A laser cutter's gantry runs on two rails. At each end one plate joins the cross beam, the rail's carriage and the drive belt.

Datum: the middle of the carriage's top; x points outward, y along the rail.

- Carriage below: M3 threads 4.5 deep on a 25 x 25 square.
- Beam on top: 40 wide, ends at x = 25, held by M5 screws from above at x = −60 and −15.
- The belt lies on the top face at x = 45: 15 wide, 3 mm pitch, teeth 1.2 high, pointing down. Two clamps at y = ±24 each have M3 screws 26 apart across the belt.
- A switch flag below, on M3 screws at x = −29, y = 8 and −6.
- A cable chain passes at x = 68.
- Belt pull up to 110 N, reversing.
- 600 a year; one design for both ends.

The plate must hold threads, carry belt teeth and stay light on a moving gantry. I mill it from 10 mm 6061-T6 plate, 137 x 80 mm. That makes the beam's M5 threads two diameters long.

The beam covers the carriage's screws, so their heads sink 5.5 mm into the top. The 4.5 mm left below lets an M3 x 8 screw enter the carriage by 3.5 mm, short of the thread's end.

A smooth clamp would let the belt creep under reversing pull. Cross grooves 1.3 mm deep, at 3 mm pitch, therefore run the plate's whole length under the belt. The teeth lock in anywhere, and the belt lies flat between the clamps.

The outer edge stops at x = 65, clear of the chain. The outline is the same to both sides of the rail's cross line, so one piece serves either end of the gantry.

CAD program (CadQuery, mm):

```python
"""End plate. The Y block lies under its origin; +x points outward."""

import cadquery as cq

CLEAR = {3: 3.4, 4: 4.5, 5: 5.5, 6: 6.6, 8: 9}  # ISO 273, medium
BLOCK_HOLES = 25
WIDE = 15
BEAM_FEET = (520, 565)
RAIL_X = 580
END_PLATE_T = 10
BLOCK_GRIP, COUNTERBORE = 4.5, 6.5  # under and round the heads of a block's screws
CLAMP_CHANNEL = (WIDE + 0.6, 1)
CLAMP_HOLES = 26
CLAMP_APART = 48
GROOVE = (2, 1.3)
PLATE_TEETH = 28
Y_BELT_X = 625
END_PLATE_HALF = 40
HOME_FLAG_HOLES = (32, 46)
HOME_FLAG_OUT = 29

inner, outer, w = BEAM_FEET[0] - RAIL_X - 12, Y_BELT_X - RAIL_X + 20, END_PLATE_HALF
plate = (
    cq.Workplane("XY")
    .moveTo((inner + outer) / 2, 0)
    .rect(outer - inner, 2 * w)
    .extrude(END_PLATE_T)
    .edges("|Z and <X")
    .fillet(12)
    .edges("|Z and >X")
    .fillet(4)
)
plate = (
    plate.faces(">Z")
    .workplane(origin=(0, 0, 0))
    .rarray(BLOCK_HOLES, BLOCK_HOLES, 2, 2)
    .cboreHole(CLEAR[3], COUNTERBORE, END_PLATE_T - BLOCK_GRIP)
    .pushPoints([(x - RAIL_X, 0) for x in BEAM_FEET])
    .hole(5)
    .pushPoints([(-HOME_FLAG_OUT, w - back) for back in HOME_FLAG_HOLES])
    .hole(3)
)
plate = (
    plate.faces(">Z")
    .workplane(origin=(Y_BELT_X - RAIL_X, 0, 0))
    .rarray(CLAMP_HOLES, CLAMP_APART, 2, 2)
    .hole(3)
    .rarray(1, 3, 1, PLATE_TEETH)
    .slot2D(CLAMP_CHANNEL[0] + GROOVE[0], GROOVE[0])
    .cutBlind(-GROOVE[1])
)

result = plate
```
